A plate halfway up a delivery robot carries its bin. Datum: body axis, door at -y, plate's top face.

- Loads: 10 kg of goods, and about 10 kg of structure above.
- Posts below, M6: (±158, 25), (±110, -135). Posts above, M6: (±160, ±55).
- Six door rollers on M5 pins with 16 mm feet, at radius 178.7 and -30, -10, 10, 30, 80 and 128 degrees from the door's middle. Each needs ±2 of radial setting.
- Bin screws, 3.5 mm from below: (±126, -72), (±119, 84).
- Two sensor brackets beneath at (±85, 135), turned 12 degrees outward, M4 at 22.
- Outer shell, 27 below the top face: 5.6 mm wide noses slide in at x = ±62, y = -180; M4 screws at x = ±52, y = 190, driven from outside.
- Cable grommets, 26 mm: (-166, 0), (0, 145).
- Shell's inner radius: 210. At the door a tab of the shell, 64 wide and level with the plate, stands nearer: its inner face is at y = -188, and the heads of its two screws, at x = ±25, reach y = -185.1.

Weight this high makes a robot easier to tip, so the plate is aluminium, 3 mm thick. Taken as a 180 mm wide strip between the two far posts below, which carry about 75 of 100 N spread evenly, it sags about 1 mm.

Laser cutting gives the holes at once, and only the seats of the pressed-in nuts are reamed afterwards. Four tabs bent down from the same sheet meet the shell, which saves separate brackets. The two at the door side have 6.6 mm holes for the noses. The two at the far side take pressed-in M4 nuts, because nobody can hold a nut behind them once the shell is on.

The disc has a 190 mm radius but is cut back to y = -172, where the front tabs bend down. Between them an 88 mm tongue runs out to y = -184, since the feet of the two middle rollers reach that far.

The roller holes are radial slots, 9.5 × 5.5 mm, so that each roller can be set to the hung door and not to a tolerance chain.

The model, in CadQuery:

```python
"""Bin floor. z counts from the ground under the robot; the plate's top face is at z = 544."""

import math
import cadquery as cq

PLASTIC_CLEAR_D = 3.8
LOCATOR_HOLE_D = 6.6
PLATE_T = 3
FLOOR_Z, FLOOR_R, FLOOR_TONGUE = 541, 190, (88, -184)  # the tongue's width and edge; it carries two rollers
TAB_W = 24
TAB_TIP = 8
FLOOR_TAB = (62, -180, 517)
REAR_LOW_TAB = (52, 190, 517)
BIN_SCREWS = [(side * x, y) for x, y in ((126, -72), (119, 84)) for side in (-1, 1)]
DOOR_BAND_R = 191
DOOR_BAND_T = 2
LOWER_POSTS = [(158, 25), (110, -135)]
UPPER_POST = (160, 55)
SIDE_WAY = (-166, 0)
FLOOR_WAY = (0, 145)
WAY_D = 26
CLEAR = {3: 3.4, 4: 4.5, 5: 5.5, 6: 6.6}
CLINCH_D = {3: 4.2, 4: 5.4}
STAIR_AT = (85, 135)
STAIR_TOE = 12
STAIR_SCREW_X = 11
ROLLER_ANGLES = (-30, -10, 10, 30, 80, 128)
ROLLER_D = 20
ROLLER_GAP = 0.3
ROLLER_SET = 2


def polar(r, angle):
    """A place at a radius and an angle from the middle of the door, counted toward +x."""
    return r * math.sin(math.radians(angle)), -r * math.cos(math.radians(angle))


def both(*places):
    """The places and their mirror images across x = 0."""
    return [(side * x, *rest) for x, *rest in places for side in (-1, 1)]


def tab(x, y, z, plate_z, t, hole_d, tip=TAB_TIP):
    """A tab bent down from the edge of a level plate, with its outer face at y and a hole at z."""
    out = math.copysign(1, y)
    low, skin = z - tip, plate_z + t
    inner, end = y - out * t, y - out * 5 * t
    return (
        cq.Workplane("YZ", origin=(x, 0, 0))
        .polyline([(y, low), (y, skin), (end, skin), (end, plate_z), (inner, plate_z), (inner, low)])
        .close()
        .extrude(TAB_W / 2, both=True)
        .edges(cq.selectors.NearestToPointSelector((x, y, skin)))
        .fillet(2 * t)
        .edges(cq.selectors.NearestToPointSelector((x, inner, plate_z)))
        .fillet(t)
        .edges("|Y")
        .edges("<Z")
        .fillet(4)
        .cut(cq.Workplane("XZ", origin=(x, y, z)).circle(hole_d / 2).extrude(2 * t, both=True))
    )


def around(centre, dx, dy):
    return [(centre[0] + i * dx, centre[1] + j * dy) for i in (-1, 1) for j in (-1, 1)]


ROLLERS = [polar(DOOR_BAND_R - DOOR_BAND_T - ROLLER_D / 2 - ROLLER_GAP, angle) for angle in ROLLER_ANGLES]
toe = math.radians(STAIR_TOE)
STAIR_SCREWS = both(*[
    (STAIR_AT[0] + x * math.cos(toe), STAIR_AT[1] - x * math.sin(toe)) for x in (-STAIR_SCREW_X, STAIR_SCREW_X)
])

front, far = FLOOR_TAB[1] + 8, REAR_LOW_TAB[1] - 8
level = cq.Workplane("XY", origin=(0, 0, FLOOR_Z))

rear_edge = (
    level.center(0, far - 15)
    .rect(2 * REAR_LOW_TAB[0] + TAB_W + 10, 30)
    .extrude(PLATE_T)
    .edges("|Z")
    .fillet(3)
)
tongue = (
    level.center(0, FLOOR_TONGUE[1] + 15)
    .rect(FLOOR_TONGUE[0], 30)
    .extrude(PLATE_T)
    .edges("|Z")
    .fillet(5)
)
floor = (
    level.circle(FLOOR_R)
    .extrude(PLATE_T)
    .intersect(level.center(0, (front + far) / 2).rect(3 * FLOOR_R, far - front).extrude(PLATE_T))
    .union(rear_edge)
    .union(tongue)
)

floor = (
    floor.faces(">Z")
    .workplane(origin=(0, 0, 0))
    .pushPoints(both(*LOWER_POSTS) + around((0, 0), *UPPER_POST))
    .hole(CLEAR[6])
    .pushPoints(BIN_SCREWS)
    .hole(PLASTIC_CLEAR_D)
    .pushPoints(STAIR_SCREWS)
    .hole(CLEAR[4])
    .pushPoints([SIDE_WAY, FLOOR_WAY])
    .hole(WAY_D)
)
for place, angle in zip(ROLLERS, ROLLER_ANGLES):
    slot = level.pushPoints([place]).slot2D(CLEAR[5] + 2 * ROLLER_SET, CLEAR[5], angle + 90).extrude(PLATE_T)
    floor = floor.cut(slot)

for at in both(FLOOR_TAB):
    floor = floor.union(tab(*at, FLOOR_Z, PLATE_T, LOCATOR_HOLE_D))
for at in both(REAR_LOW_TAB):
    floor = floor.union(tab(*at, FLOOR_Z, PLATE_T, CLINCH_D[4]))

result = floor
```
